This open-topped housing holds the gears of one side brush in a robot vacuum cleaner; the same part serves left and right, 400,000 a year. Measured along its length from the output axis, with heights from the floor, it carries a nylon output gear (wheel 18.6 mm across, underside at 18.9) whose 6.4 mm journal, tapered 0.6 degrees, leaves downward through a 9.8 mm hole in the chassis; two gears on 2 mm steel pins with 2.12 mm knurled ends, at 11.5 and 23 mm, undersides at 18.4 and 20.9; and a motor pinion at 34.5 mm that hangs from a flat cover at 26.5, with the cover's holes at 17.25 mm along and 13.2 mm to each side. The chassis floor rises to 16 mm, and its bosses rise to 25 mm at -16 and 50.5 mm; the output gives 9 mN m, 50 when stalled, and the brush is pulled off downward with about 20 N.

Because the nylon journal turns directly in this part, I mould it in acetal, which runs well against nylon and saves a separate bush. The bearing is 5.9 mm long and reaches down through the chassis. Its bore starts at 6.65 mm and has the journal's own 0.6 degree taper, so the play is about 0.24 mm all the way.

The pin seats are 2.04 mm: the pins' plain tips enter freely, then the knurls bite. A boss round each seat ends 0.1 mm under its gear, so the gears run on small faces and not on the floor. The room is about 21 mm wide round the 18.6 mm wheels.

Two ears at the rim, 1.5 mm thick, rest on the chassis bosses. They are 66.5 mm apart, so a stalled brush loads each with only 50 / 66.5 = 0.75 N. Pulling the brush off presses the nearer one on its boss with 20 x 50.5 / 66.5 = 15 N. The plan is symmetrical about its long axis, which lets one tool serve both sides.

CAD program (build123d, mm):

```python
"""Brush gear case."""

from math import radians, tan
from build123d import *

WALL = 1.5
DRAFT = 1.0
RIB_DRAFT = 0.6
PILOT, PILOT_DEPTH, CLEAR, BOSS = 2.05, 7.5, 2.9, 5.2
KNURL_SEAT = 2.04
MODULE = 0.5
Z_PINION = 10
Z_WHEEL = 36
STAGE = MODULE * (Z_PINION + Z_WHEEL) / 2
BOX_HALF = 10.6
BOX_UNDER = 16.2
BOX_FLOOR = 17.5
BOX_RIM = 26.5
SECOND_Z, FIRST_Z, OUTPUT_Z = 18.4, 20.9, 18.9
BOX_MOTOR_X = 3 * STAGE
BOX_EARS = [(-16, 0), (BOX_MOTOR_X + 16, 0)]
BOX_SCREWS = [(BOX_MOTOR_X / 2, side * 13.2) for side in (1, -1)]
JOURNAL = 6.4
BEARING_D = 9.4
BEARING_Z = 12.9
UP = (Align.CENTER, Align.CENTER, Align.MIN)
CUT = Mode.SUBTRACT
CENTRE = [(0, 0)]


def lean(rise, angle=DRAFT):
    return abs(rise) * tan(radians(angle))


def rod(places, d, low, high, mode=Mode.ADD):
    """Cylinders along z."""
    with Locations(*[(x, y, low) for x, y in places]):
        Cylinder(d / 2, high - low, align=UP, mode=mode)


def post(places, d, root, tip, mode=Mode.ADD, draft=RIB_DRAFT):
    """Drafted posts along z, d across at the tip."""
    radii = (d / 2 + lean(tip - root, draft), d / 2)
    with Locations(*[(x, y, min(root, tip)) for x, y in places]):
        Cone(*(radii if tip > root else radii[::-1]), abs(tip - root), align=UP, mode=mode)


def pilots(places, mouth, end):
    """Cored holes for the thread-forming screws."""
    post(places, PILOT - 2 * lean(end - mouth, RIB_DRAFT), mouth, end, CUT)


def bore(places, d, low, high, mouth=0.25, draft=0.0):
    """Bores for shafts, with a lead-in at both ends; d holds at the low end."""
    wide = d / 2 + lean(high - low, draft)
    with BuildSketch(Plane.XZ) as section:
        Polygon((0, low), (d / 2 + mouth, low), (d / 2, low + mouth), (wide, high - mouth), (wide + mouth, high), (0, high), align=None)
    core = revolve(section.sketch, Axis.Z, mode=Mode.PRIVATE)
    with Locations(*places):
        add(core, mode=CUT)


def pin_seats(places, mouth, end):
    """Seats for the knurled ends of the gear pins, with a lead-in."""
    rod(places, KNURL_SEAT, end, mouth, CUT)
    post(places, KNURL_SEAT, mouth, mouth - 0.2, CUT, 45)


def drafted(outline, root, tip, mode=Mode.ADD, draft=DRAFT):
    """Extrudes an outline from the height root to the height tip, narrowing by the draft."""
    faces = [f if f.normal_at().Z > 0 else -f for f in outline.faces()]
    prisms = extrude(faces, abs(tip - root), taper=draft, mode=Mode.PRIVATE).solids()
    add([(p if tip > root else p.mirror(Plane.XY)).moved(Pos(0, 0, root)) for p in prisms], mode=mode)


def oval(at, size, grow=0.0):
    with BuildSketch() as s:
        with Locations(at):
            SlotOverall(size[0] + 2 * grow, size[1] + 2 * grow)
    return s.sketch


def box_outline(grow=0.0):
    return oval((BOX_MOTOR_X / 2, 0), (BOX_MOTOR_X + 2 * BOX_HALF, 2 * BOX_HALF), grow)


with BuildPart() as case:
    drafted(box_outline(1.3), BOX_RIM, BOX_UNDER)
    post(BOX_SCREWS, BOSS, BOX_RIM, BOX_UNDER + 1, draft=DRAFT)
    drafted(oval((BOX_MOTOR_X / 2, 0), (BOX_EARS[1][0] - BOX_EARS[0][0] + 7, 7)), BOX_RIM, BOX_RIM - WALL)
    drafted(box_outline(), BOX_RIM, BOX_FLOOR, CUT)
    post(CENTRE, BEARING_D - 0.1, BOX_UNDER, BEARING_Z)
    post(CENTRE, BEARING_D - 0.4, BOX_FLOOR, OUTPUT_Z - 0.1)
    post([(STAGE, 0)], 4.2, BOX_FLOOR, SECOND_Z - 0.1)
    post([(2 * STAGE, 0)], 4.4, BOX_FLOOR, FIRST_Z - 0.1)
    bore(CENTRE, JOURNAL + 0.25, BEARING_Z, OUTPUT_Z - 0.1, draft=RIB_DRAFT)
    pin_seats([(STAGE, 0)], SECOND_Z - 0.1, BOX_UNDER)
    pin_seats([(2 * STAGE, 0)], FIRST_Z - 0.1, BOX_UNDER)
    pilots(BOX_SCREWS, BOX_RIM, BOX_RIM - PILOT_DEPTH - 0.5)
    rod(BOX_EARS, CLEAR, BOX_RIM - WALL, BOX_RIM, CUT)

result = case.part
```
